Wanted: 100,000 compound gears a year for the fast end of a miniature servo's train. Each spins at up to 1,230 rpm on a 0.6 mm steel pin, between supports at z = 14.45 and 16.92 mm above the case's underside.

The gear is driven at 5.375:1 by an 8-tooth pinion 3.39 mm from its axis, module 0.13, 20 degrees, shift +0.45, z = 15.7 to 16.8, with 2.9 N on the tooth. It drives a 33-tooth wheel 3.80 mm away at 4.125:1, module 0.18, shift +0.2, z = 14.5 to 15.7, with 10 N. That wheel is 6.37 mm across, so it passes under this gear close to the pin, and it can rise 0.12 mm. The ceiling is at z = 17. Backlash must stay small.

The driver's eight teeth and the ratio of 5.375 give a 43-tooth wheel, 5.9 mm across. At 2.9 N it needs a width of only 0.75 mm, which fits between the wheel below and the ceiling.

The pinion has eight teeth and is 1.55 mm long. Only 0.27 mm of plastic lies between its roots and the 0.615 mm bore, so it would be hard to fill from a thin wheel. A hub 2.4 mm across and 0.15 mm high under the wheel feeds it. The hub runs over the teeth of the driven wheel with 0.2 mm between them, and 0.03 mm is left when that wheel is fully up and this gear fully down.

Glass-filled nylon carries the 10 N mesh. The gates lie in a groove 0.2 mm deep in the top, because there is little height to spare for their pips.

The part in build123d (millimetres):

```python
"""Second gear, pinion down. Its axis is x = y = 0, and z = 0 is the pinion's free end, 14.5 mm above the case's underside."""

import math
from typing import NamedTuple
from build123d import *

ROOM = 0.15  # left free round what turns
LEAD_IN = 0.3
OUTPUT = (-6.9, 0)


class Stage(NamedTuple):
    """A pair of involute spur gears. The pinion is shifted out against undercut, the wheel for a stronger root."""

    module: float
    pinion: int
    wheel: int
    pinion_shift: float
    wheel_shift: float
    wheel_z: tuple  # underside and top of the wheel
    pinion_z: float  # the pinion's free end
    root_relief: float = 0  # the pinion's roots are this much deeper

    @property
    def ratio(self):
        return self.wheel / self.pinion

    @property
    def centres(self):
        teeth, shift = self.pinion + self.wheel, self.pinion_shift + self.wheel_shift
        wanted = involute(PRESSURE) + 2 * shift * math.tan(PRESSURE) / teeth
        working = PRESSURE
        for _ in range(8):
            working -= (involute(working) - wanted) / math.tan(working) ** 2
        return self.module * teeth / 2 * math.cos(PRESSURE) / math.cos(working)

    @property
    def pinion_radii(self):
        middle = self.pinion / 2 + self.pinion_shift
        return self.module * (middle - PINION_DEDENDUM) - self.root_relief, self.module * (middle + PINION_ADDENDUM)

    @property
    def wheel_radii(self):
        root, tip = self.pinion_radii
        reach = self.centres - TIP_CLEARANCE * self.module
        return reach - tip, reach - root - self.root_relief


def involute(angle):
    return math.tan(angle) - angle


PRESSURE = math.radians(20)
PINION_ADDENDUM, PINION_DEDENDUM, TIP_CLEARANCE, ROOT_BLEND = 0.93, 1.2, 0.15, 0.45  # in modules
PINION_LASH, WHEEL_LASH = 0.005, 0.02  # off the teeth's thickness, so that a mesh runs free where its pins stand close
ROOT_RELIEF = 0.01  # in the finer pinions, to clear the corners of the wheels' tips
STAGE_2 = Stage(0.13, 8, 43, 0.45, 0.2, (16.05, 16.8), 16.8, ROOT_RELIEF)
STAGE_3 = Stage(0.18, 8, 33, 0.45, 0.2, (14.5, 15.7), 14.5, ROOT_RELIEF)
STAGE_4 = Stage(0.21, 10, 22, 0.6, 0.1, (10.7, 13.5), 10.45, ROOT_RELIEF)
STAGE_5 = Stage(0.25, 10, 23, 0.5, 0.25, (6.6, 10.45), 6.25)
FOURTH = (OUTPUT[0] + STAGE_5.centres, 0)
THIRD = (FOURTH[0] + STAGE_4.centres, 0)
SECOND = (THIRD[0] + STAGE_3.centres, 0)
END_FLOAT = 0.05
GATE_RADIUS = 1.5
GATE_GROOVE = (0.7, 0.2)  # wide and deep; it sinks the pips that the gates leave
BORE_PLAY = 0.015


class Pin(NamedTuple):
    """A hardened, pointed gear pin, pressed to the bottom of a blind seat below and steadied in a seat above."""

    at: tuple
    d: float
    length: float
    foot: float
    boss_d: float

    @property
    def roof(self):
        return self.foot + self.length + END_FLOAT

    @property
    def lead_in(self):
        return LEAD_IN * self.d


SECOND_PIN = Pin(SECOND, 0.6, 4.3, 13.2, 1.6)
SECOND_HUB = (2.4, 0.15)  # across and high, under the wheel; it feeds the pinion in the mould


def pull(z_from, z_to, taper=0, mode=Mode.ADD, outline=None):
    """Extrudes the outline, or else the sketch just drawn, between two heights, narrowing from the first by the taper."""
    solids = extrude(outline, amount=abs(z_to - z_from), dir=(0, 0, 1), mode=Mode.PRIVATE).solids()
    if taper:
        solids = [solid.draft(solid.faces().filter_by(Plane.XY, reverse=True), Plane.XY, taper) for solid in solids]
    add([Pos(0, 0, z_from) * (solid if z_to > z_from else solid.mirror(Plane.XY)) for solid in solids], mode=mode)


def round_feature(at, d_from, d_to, z_from, z_to, mode):
    """A cylinder or cone along z."""
    (low, d_low), (high, d_high) = sorted([(z_from, d_from), (z_to, d_to)])
    with Locations((*at, (low + high) / 2)):
        if d_low == d_high:
            Cylinder(d_low / 2, high - low, mode=mode)
        else:
            Cone(d_low / 2, d_high / 2, high - low, mode=mode)


def boss(at, d, z_root, z_end, taper=1):
    round_feature(at, d, d - 2 * abs(z_end - z_root) * math.tan(math.radians(taper)), z_root, z_end, Mode.ADD)


def seat(at, d, z_mouth, z_end, lead_in=LEAD_IN):
    """A hole, chamfered at its mouth."""
    round_feature(at, d, d, z_mouth, z_end, Mode.SUBTRACT)
    if lead_in:
        round_feature(at, d + 2 * lead_in, d, z_mouth, z_mouth + math.copysign(lead_in, z_end - z_mouth), Mode.SUBTRACT)


def edges_at(part, z):
    return [edge for edge in part.edges() if abs(edge.bounding_box().min.Z - z) + edge.bounding_box().size.Z < 1e-4]


def tooth_outline(module, teeth, shift, radii, lash):
    """Involute teeth with fully rounded roots; one tooth points along +x."""
    root, tip = radii
    base = module * teeth / 2 * math.cos(PRESSURE)
    foot = max(base, root + ROOT_BLEND * module)
    thick = (math.pi / 2 + 2 * shift * math.tan(PRESSURE) - lash / module) / teeth + involute(PRESSURE)
    flank = [(r, thick - involute(math.acos(base / r))) for r in (foot + (tip - foot) * part for part in (0, 0.12, 0.35, 0.65, 1))]
    pitch = 2 * math.pi / teeth

    def point(radius, angle):
        return radius * math.cos(angle), radius * math.sin(angle)

    with BuildSketch() as outline:
        with BuildLine():
            for middle in (k * pitch for k in range(teeth)):
                rising, falling = ([point(r, middle + side * half) for r, half in flank] for side in (-1, 1))
                Spline(*rising)
                Line(rising[-1], falling[-1])
                Spline(*falling)
                ThreePointArc(falling[0], point(root, middle + pitch / 2), point(foot, middle + pitch - flank[0][1]))
        make_face()
    return outline.sketch


def wheel_outline(stage):
    return tooth_outline(stage.module, stage.wheel, stage.wheel_shift, stage.wheel_radii, WHEEL_LASH)


def pinion_outline(stage):
    return tooth_outline(stage.module, stage.pinion, stage.pinion_shift, stage.pinion_radii, PINION_LASH)


def bevel_end(radius, z, size):
    """Chamfers all teeth at one end: the lower end if size is positive."""
    with BuildSketch(Plane.XZ, mode=Mode.PRIVATE) as corner:
        Polygon((radius - abs(size), z), (radius + abs(size), z), (radius + abs(size), z + 2 * size), align=None)
    revolve(corner.sketch, Axis.Z, mode=Mode.SUBTRACT)


driven = STAGE_2
driving = STAGE_3
pin = SECOND_PIN
recess_z = None
hub = SECOND_HUB
groove = GATE_GROOVE

underside, top = sorted(abs(z - driving.pinion_z) for z in driven.wheel_z)
bore_top = recess_z - driving.pinion_z if recess_z else top
with BuildPart() as gear:
    extrude(pinion_outline(driving), amount=underside)
    bevel_end(driving.pinion_radii[1], 0, driving.module)
    with BuildSketch(Plane.XY.offset(underside)):
        add(wheel_outline(driven))
    extrude(amount=top - underside)
    if hub:
        boss((0, 0), hub[0], underside, underside - hub[1])
    if recess_z:
        round_feature((0, 0), pin.boss_d + 2 * ROOM, pin.boss_d + ROOM, top, bore_top, Mode.SUBTRACT)
    if groove:
        with BuildSketch():
            Circle(GATE_RADIUS + groove[0] / 2)
            Circle(GATE_RADIUS - groove[0] / 2, mode=Mode.SUBTRACT)
        pull(top, top - groove[1], mode=Mode.SUBTRACT)
        fillet([edge for edge in edges_at(gear, top - groove[1]) if edge.radius > GATE_RADIUS or not recess_z], groove[1] / 2)
    for mouth in (0, bore_top):
        seat((0, 0), pin.d + BORE_PLAY, mouth, bore_top / 2, pin.lead_in / 2)

result = gear.part
```
